Cooling air at 600 m³/h rises from a blower through a furnace's floor into a flat steel duct, and this piece lines the passage where it crosses a 40 mm layer of soft insulating board that must not shed dust into the stream. On one common centre, the steel floor sheet below has an opening of 96 × 130 mm, and the duct above has an inlet of 96 × 120 and two lugs that hang into the passage, 133 mm over their outer faces along its length. The lugs hold the duct's place while it grows with heat; the soft board can be cut to suit, and 15 sets are needed a year.

Air passes the floor sheet at 0.167 m³/s through 125 cm², about 13 m/s, which would wear soft board. A steel sleeve would stand the air but lead heat from the duct down to the floor sheet. Hard ceramic fibre board does neither, and a router cuts it from flat stock without a mould.

The passage is 100 × 134 mm. It stands 2 mm back from the sheet's edge along all four sides, so the board's lower corner is out of the stream. Its length leaves the lugs 0.5 mm at each end, close enough to fix the duct. Inside corners have a 12 mm radius, which suits the cutter.

A 20 mm wall brings the outside to 140 × 174 and gives a broad foot for cement on the floor sheet. The height equals the soft board's 40 mm, so the duct lies flat across both.

The model, in OpenSCAD:

```openscad
// Air throat. Hard board that lines the opening over the blower.

$fn = 96;

eps = 0.01;

floor_board = 40;
air_throat_wall = 20;
air_throat_r = 12;
scroll_w = 134;
outlet_x0 = 107;
outlet_x1 = 207;
air_w = outlet_x1 - outlet_x0 - 4;
air_l = scroll_w - 4;
air_throat_w = air_w + 4;
air_throat_l = air_l + 4;

// A rectangle with corner radius r, from z0 to z1.
module pad(w, h, r, z0, z1) {
    translate([0, 0, z0])
        linear_extrude(z1 - z0)
            offset(r)
                square([w - 2 * r, h - 2 * r], center = true);
}

module air_throat_outline(wall, over = 0) {
    pad(air_throat_w + 2 * wall, air_throat_l + 2 * wall, air_throat_r + wall,
        -over, floor_board + over);
}

difference() {
    air_throat_outline(air_throat_wall);
    air_throat_outline(0, over = eps);
}
```
